Design the rear wall of a robot cart's box, 255 mm wide outside and 55 mm high, at five a year. Positions are from the middle of its lower edge. The 3 mm floor sends two 30 mm wide tenons through at 30 mm each side, flush with the lower edge; the 3 mm side walls run past its ends above 27.5 mm height. Two lid hinges take M3 screws at ±52 and ±78 mm, 40 mm up, into a board behind the wall. A charging socket sits at the middle, 40 mm up, with a 12 mm threaded neck, 11 mm over two level flats, made for a 3 mm panel; its plug is twisted and pulled daily. The open lid leans on the hinges with about 0.12 N m.

Several neighbours cross this wall, so it is mostly a pattern of openings. The socket asks for a 3 mm panel, and laser-cut MDF of that thickness gives the flats of its hole cleanly. It stays bare for glue.

The socket's hole is 12.2 mm round and 11.2 mm over the flats. With 0.1 mm of play a side, the flats stop the socket from turning with the plug or with its nut.

Two notches, 30.3 mm wide and 3 mm high, open at the lower edge and drop over the floor's tenons. The upper half is cut back 3 mm at each end for the side walls, which makes half laps at both corners.

The four hinge holes are 3.4 mm, plain clearance. The thread is in the board behind, so the lid's pull clamps the wall and does not depend on screws holding in 3 mm of fibreboard.

CAD program (CadQuery, mm):

```python
"""Rear wall."""

import cadquery as cq

BOX_W = 255
BOARD_T = 3
SKIRT_Z, DECK_Z = 68, 126  # lower edge of the walls, top of the deck
WALL_TOP = DECK_Z - BOARD_T
WALL_H = WALL_TOP - SKIRT_Z
LAP_H = WALL_H / 2  # at the rear corners each side wall laps over the rear wall's upper half
M3_CLEAR = 3.4
TENON_W = 30
TENON_PLAY = 0.3
TONGUE_TENON_PITCH = 60
HINGE_Y = 65
KNUCKLE_D = 4
HINGE_HOLE_PITCH = 26
HINGE_Z = DECK_Z + KNUCKLE_D / 2
WALL_HOLE_OUT = 20
JACK_Z = 108
JACK_NECK = 12
JACK_FLATS = 11
JACK_PLAY = 0.2
SIDES = (-1, 1)  # left, right
HINGE_BOLT_YS = [s * HINGE_Y + i * HINGE_HOLE_PITCH / 2 for s in SIDES for i in SIDES]
HINGE_BOLT_Z = HINGE_Z - WALL_HOLE_OUT


def jack_section(play=0):
    """The jack's neck, whose two flats keep it from turning."""
    return (
        cq.Sketch()
        .circle((JACK_NECK + play) / 2)
        .rect(2 * JACK_NECK, JACK_FLATS + play, mode="i")
    )


laps = (
    cq.Workplane("XY")
    .pushPoints([(s * BOX_W / 2, LAP_H) for s in SIDES])
    .box(2 * BOARD_T, WALL_H, BOARD_T, centered=(True, False, False))
)
mortises = (
    cq.Workplane("XY")
    .pushPoints([(s * TONGUE_TENON_PITCH / 2, 0) for s in SIDES])
    .rect(TENON_W + TENON_PLAY, 2 * BOARD_T)
    .extrude(BOARD_T)
)
bolt_holes = (
    cq.Workplane("XY")
    .pushPoints([(y, HINGE_BOLT_Z - SKIRT_Z) for y in HINGE_BOLT_YS])
    .circle(M3_CLEAR / 2)
    .extrude(BOARD_T)
)
jack_hole = (
    cq.Workplane("XY")
    .placeSketch(jack_section(JACK_PLAY))
    .extrude(BOARD_T)
    .translate((0, JACK_Z - SKIRT_Z, 0))
)

wall = (
    cq.Workplane("XY")
    .box(BOX_W, WALL_H, BOARD_T, centered=(True, False, False))
    .cut(laps)
    .cut(mortises)
    .cut(bolt_holes)
    .cut(jack_hole)
)

result = wall
```
